Top and bottom closure of a swinging screen housing on a wafer grinder, two a machine, 80 a year. Each joins the housing to a swivel.

The housing is a shell of 1.9 mm steel sheet, 68 × 422 mm outside, with a 20 mm chamfer at one corner; the closure fits inside it. The long side away from the chamfer is open between two 24 mm lips, under a screwed cover. Datum: that corner before chamfering, x along the short side, y along the long one.

The swivel's axis is at (35, 35). Its moving ring has two M4 threads, 4 mm deep, 17 mm to either side of the axis along x. The screen's lead passes through the upper swivel's 14 mm bore.

The swing is limited to 90° by a 6 × 12 mm dowel pin fixed in this part, 30 mm from the axis and at 45° to x and y. It reaches across the 8 mm gap to the niche, where it meets fixed pins.

Someone may lean on the housing's free end, 387 mm from the axis, with 100 N. Indoors, dry.

Swivel, stop and shell all meet in this plate, so it is 4.76 mm S235 and not the shell's thin sheet. The laser cuts the outline to 63.8 × 417.8 mm with the chamfer, 0.2 mm inside the shell on every side, so that it drops in, and it can be welded to the shell all round but for the open side. At the shell's nominal inside, 64.2 × 418.2 mm, it would have no play, and a shell folded a little tight would not take it.

The stop decides the thickness. A push of 100 N at the free end puts 100 × 387 / 30 = 1290 N on the pins, or 645 N each with one at top and bottom. The pins meet 6.4 mm from the plate's middle, so the hole's edge sees 645 / (6 × 4.76) + 645 × 6.4 / 4.76² = 205 MPa, under the 235 MPa yield. The pin's hole is reamed to 5.97 mm for a press fit, and 7.2 mm of the pin stands out into the 8 mm gap.

Two 4.5 mm holes on 34 mm take the swivel's screws. The 16 mm hole on the axis is wider than the swivel's bore and leaves room for a bush round the lead.

The plate is flat with plain through holes, so the same piece fits top and bottom.

The part in build123d (millimetres):

```python
"""Screen end. The housing's corner before chamfering, at the machine's left front, is at x = -820, y = 0; z = 0 is the plate's lower face."""

from functools import cache
from math import cos, radians, sin, tan
from build123d import *

CUT = Mode.SUBTRACT
MIDDLE = [(0, 0)]


def polar(r, angle, about=(0, 0)):
    return about[0] + r * cos(radians(angle)), about[1] + r * sin(radians(angle))


def circle(d, n, start=0, about=(0, 0)):
    """n places on a bolt circle."""
    return [polar(d / 2, start + 360 * k / n, about) for k in range(n)]


METRIC = {4: (0.7, 4.5, 7, 3, 8), 5: (0.8, 5.5, 8.5, 4, 10), 6: (1, 6.6, 10, 5, 11), 8: (1.25, 9, 13, 6, 15),
          10: (1.5, 11, 16, 8, 18), 12: (1.75, 13.5, 18, 10, 20), 16: (2, 17.5, 24, 14, 26)}
HALF = 820
SHEET = 1.9
CHAMFER = 20
SHELF = 4.76
END_PLAY = 0.2  # from the plate's edge to the shell, on every side
SCREEN_BACK, SCREEN_END = -752, 422
SCREEN_PIVOT = (-785, 35)
SWIVEL_MOVING = circle(34, 2)
PIN_R, PIN_ANGLE, PIN_HOLE, SWIVEL_HOLE = 30, 45, 5.97, 16  # the screen's stop pins and cable way
SCREEN_PINS = [polar(PIN_R, PIN_ANGLE, SCREEN_PIVOT)]
WAYS = {"+X": (1, 0, 0), "-X": (-1, 0, 0), "+Y": (0, 1, 0), "-Y": (0, -1, 0), "+Z": (0, 0, 1), "-Z": (0, 0, -1)}


def across(axis, at):
    return {"X": Plane.YZ.offset(at), "Y": Plane.XZ.offset(-at), "Z": Plane.XY.offset(at)}[axis]


def spots(way, at, points):
    """Places on a face that looks that way, each with its z out of the face."""
    return [Location(Plane(across(way[1], at).from_local_coords(tuple(p)), z_dir=WAYS[way])) for p in points]


def outline(axis, at, points):
    corners = []
    for before, here, after in zip(points[-1:] + points[:-1], points, points[1:] + points[:1]):
        p, r = Vector(here[:2]), here[2] if len(here) > 2 else 0
        a, b = (Vector(before[:2]) - p).normalized(), (Vector(after[:2]) - p).normalized()
        half = radians(a.get_angle(b)) / 2
        if r > 0:
            corners.append([p + a * r / tan(half), p + (a + b).normalized() * (r / sin(half) - r), p + b * r / tan(half)])
        else:
            corners.append([p - a * r, p - b * r] if r else [p])
    with BuildSketch(across(axis, at)) as sketch:
        with BuildLine():
            for corner, following in zip(corners, corners[1:] + corners[:1]):
                if len(corner) == 3:
                    ThreePointArc(*corner)
                elif len(corner) == 2:
                    Line(*corner)
                if (following[0] - corner[-1]).length > 1e-6:
                    Line(corner[-1], following[0])
        make_face()
    return sketch.sketch


def prism(axis, start, end, points, mode=Mode.ADD):
    extrude(outline(axis, start, points), amount=end - start, dir=WAYS["+" + axis], mode=mode)


def boss(axis, start, end, d, points=MIDDLE, mode=Mode.ADD):
    with Locations(*spots("+" + axis, (start + end) / 2, points)):
        Cylinder(d / 2, abs(end - start), mode=mode)


def bore(axis, start, end, d, points=MIDDLE):
    boss(axis, start, end, d, points, CUT)


@cache
def step_drill(*steps):
    with BuildPart() as tool:
        for d, depth in steps:
            Cylinder(d / 2, depth, align=(Align.CENTER, Align.CENTER, Align.MAX))
    return tool.part


def drilled(places, *steps):
    """Holes down each place's z, in steps of diameter and depth."""
    tool = step_drill(*steps)
    with Locations(*places):
        add(tool, mode=CUT)


def clear(way, at, points, m, depth, sink=0):
    """Clearance holes, counterbored by sink."""
    drilled(spots(way, at, points), (METRIC[m][1], depth), *[(METRIC[m][4], sink)] * bool(sink))


def inside_corner(x, y):
    """Outline of a plate that fits into the left front corner, with play, as far as x and y."""
    edge = SHEET + END_PLAY
    step = CHAMFER + edge * tan(radians(22.5))
    return [(edge - HALF, y, SHEET), (edge - HALF, step, SHEET), (step - HALF, edge, SHEET), (x, edge, SHEET), (x, y, SHEET)]


def swivel_holes(pattern, pins):
    bore("Z", 0, SHELF, PIN_HOLE, pins)
    bore("Z", 0, SHELF, SWIVEL_HOLE, [SCREEN_PIVOT])
    clear("+Z", SHELF, [(SCREEN_PIVOT[0] + x, SCREEN_PIVOT[1] + y) for x, y in pattern], 4, SHELF)


@cache
def make_screen_end():
    with BuildPart() as part:
        prism("Z", 0, SHELF, inside_corner(SCREEN_BACK - SHEET - END_PLAY, SCREEN_END - SHEET - END_PLAY))
        swivel_holes(SWIVEL_MOVING, SCREEN_PINS)
    return part.part


result = make_screen_end()
```
